A hanging post, 25 mm square with a capped top, needs a hinge for the tube that rests on a vehicle's tyre. Taking the middle of the capped top as datum, the hinge's 8 mm bolt lies 27 mm behind and 12.5 mm above; the 25 mm square tube on it reaches 36 mm in front of the bolt, swings down 90 degrees behind the post, and must stay wherever it is put, with 2.5 N m of friction at each bolt. The bolt pulls upward with 6.2 kN, a tyre's rounded shoulder lies behind and below, and 40,000 pieces a year go outdoors.

One U of 2.5 mm S235 sheet does the job: its web lies on the post's front face and its cheeks run back past the bolt. The weld runs round the bracket's foot and up both rear corners of the post; on the web alone it would peel, as the bolt pulls 39.5 mm behind it. The bolt bears on each cheek with 3.1 kN over 8 x 2.5 mm, 155 MPa, so mild steel carries the rated load. At 1.5 times, with the hook's pull added, the holes may stretch slightly. Above each hole 8.3 mm of metal keeps the bolt from tearing out.

The tube's front corners swing at hypot(36, 12.5) = 38.1 mm; the web's inside is 39.5 mm from the bolt, so they pass. The cheeks stand 25.8 mm apart. Round the hole each is pressed in 0.15 mm to an 18 mm pad, and tightening the nut draws these pads onto the tube for the friction. The lower rear corners are cut on a slant, away from the tyre's shoulder. At 40,000 a year a progressive die pierces, embosses and bends it; powder coat follows welding.

CAD program (CadQuery, mm):

```python
"""Top bracket. The origin is on the post's middle line at the bracket's foot, 23 mm below the capped top; +y points behind the post, +z up."""

import cadquery as cq

SIDES = (-1, 1)
TUBE = 25
SHEET, BEND_R, CORNER_R = 2.5, 3, 2
HOLE = 8.4  # ISO 273 fine, for the M8 hinge bolt
PLAY = 0.4  # between each cheek and the post or the hinged tube
U_INSIDE = TUBE + 2 * PLAY  # between the cheeks
U_W = U_INSIDE + 2 * SHEET
PAD_D = 18  # round the pivot hole, each cheek is pressed in; the lock nut draws these pads onto the tube
PAD_PLAY = 0.25  # between each bare pad and its tube until the nut is drawn up: room for both coats and the tube's tolerance
PAD_H = PLAY - PAD_PLAY
TOP_Y = 27
BRACKET_H, BRACKET_BACK, SLANT_Y, SLANT_Z = 48, 41, 16, 19
BRACKET_WEB = -TUBE / 2 - SHEET
BRACKET_CHEEK = [(BRACKET_BACK, BRACKET_H), (BRACKET_BACK, SLANT_Z), (BRACKET_BACK - SLANT_Y, 0)]
BRACKET_HOLES = [(TOP_Y, BRACKET_H - TUBE / 2)]


def cross_holes(places):
    """Holes along x, at each (y, z), through the whole width of the piece."""
    return cq.Workplane("YZ").pushPoints(places).circle(HOLE / 2).extrude(U_W, both=True)


def pads(face):
    """The two pad cones, from x = -face and x = face inwards."""
    cones = [
        cq.Solid.makeCone(
            PAD_D / 2 + PAD_H, PAD_D / 2, PAD_H, cq.Vector(s * face, *holes[-1]), cq.Vector(-s, 0, 0)
        )
        for s in SIDES
    ]
    return cq.Workplane("XY").newObject(cones).combine()


web_y = BRACKET_WEB
cheek = BRACKET_CHEEK
holes = BRACKET_HOLES

depth = 2 * (cheek[2][0] - web_y)
side = (
    cq.Workplane("YZ")
    .polyline([(web_y, cheek[0][1]), *cheek, (web_y, 0)])
    .close()
    .extrude(U_W / 2, both=True)
    .edges("|X and (not <Y)")
    .fillet(CORNER_R)
)
outside = (
    cq.Workplane("XY", origin=(0, web_y + depth, 0))
    .rect(U_W, 2 * depth)
    .extrude(cheek[0][1])
    .edges("|Z")
    .fillet(BEND_R + SHEET)
)
inside = (
    cq.Workplane("XY", origin=(0, web_y + depth, 0))
    .rect(U_INSIDE, 2 * (depth - SHEET))
    .extrude(cheek[0][1])
    .edges("|Z")
    .fillet(BEND_R)
)

u = side.intersect(outside.cut(inside))
u = u.union(pads(U_INSIDE / 2)).cut(pads(U_W / 2))
u = u.cut(cross_holes(holes))

result = u
```
